This is the visible face of a laboratory chiller's control console, stuck on a clear film of 340 x 101.6 mm that already seals the console's windows against splashes. In mm right of and below the middle of the console's top crease, the film's centre is at 0/56, and behind it are digits of 40 x 26 at -132.5/32 and 60 x 26 at 79/32, in windows 1 mm larger; four lamps at -105, from 21 to 43.5 down, behind 5.5 mm holes; two backlights at 114/23.5 and 114/41 that must glow through the face; and 15 mm square keys at -72/32 and 133/66, in 16.6 mm windows, which move 0.25 mm and must be found by touch. A 33 mm knob turns on a 7 mm bush at 133/32, and the yearly quantity is 2,000.

White polycarbonate film, 0.25 mm thick, hides the console's windows and still lets the backlights glow through, so it stays whole over them. It is cut on a steel-rule die, which makes the outline and all openings in one stroke. The outline follows the clear film, with 4 mm corners.

Because the clear film beneath does the sealing, this one can be cut right through wherever something must be seen or pressed. The display openings match the digits at 40 x 26 and 60 x 26 mm and so cover the 0.5 mm gap round them. The lamps show through 3.7 mm holes, smaller than those in the console.

Each key has a 16.2 mm square opening with rounded corners. It frees the 15 mm cap to move, and its cut edge is a 0.25 mm step that a finger can feel. The 9 mm hole for the knob's bush disappears under the knob.

The part in CadQuery (millimetres):

```python
"""Overlay."""

import cadquery as cq

DIGIT_W, DIGIT_H = 20, 26
DISPLAYS = [((-132.5, -32), 2), ((79, -32), 3)]
LAMPS = [(-105, -21 - 7.5 * i) for i in range(4)]
KEYS, KEY_W, KEY_R = [(-72, -32), (133, -66)], 15, 4
KNOB = (133, -32)
FILM_SIZE, FILM_V, FILM_T = (340, 101.6), -56, 0.25


def pad(width, length, height, r, centre):
    return (
        cq.Workplane("XY")
        .pushPoints([centre])
        .rect(width, length)
        .extrude(height)
        .edges("|Z")
        .fillet(r)
    )


def make_window_film():
    # clear, and unbroken over digits, lamps and keys
    film = pad(*FILM_SIZE, FILM_T, 4, (0, FILM_V))
    knob_hole = cq.Workplane("XY").pushPoints([KNOB]).circle(9 / 2).extrude(FILM_T)
    return film.cut(knob_hole)


# laminated to the window film; its cut edges are the rims that a finger feels round the keys
film = make_window_film()
for centre, digits in DISPLAYS:
    film = film.cut(pad(digits * DIGIT_W, DIGIT_H, FILM_T, 1.5, centre))
film = film.cut(cq.Workplane("XY").pushPoints(LAMPS).circle(1.85).extrude(FILM_T))
for centre in KEYS:
    film = film.cut(pad(KEY_W + 1.2, KEY_W + 1.2, FILM_T, KEY_R + 0.6, centre))

result = film
```
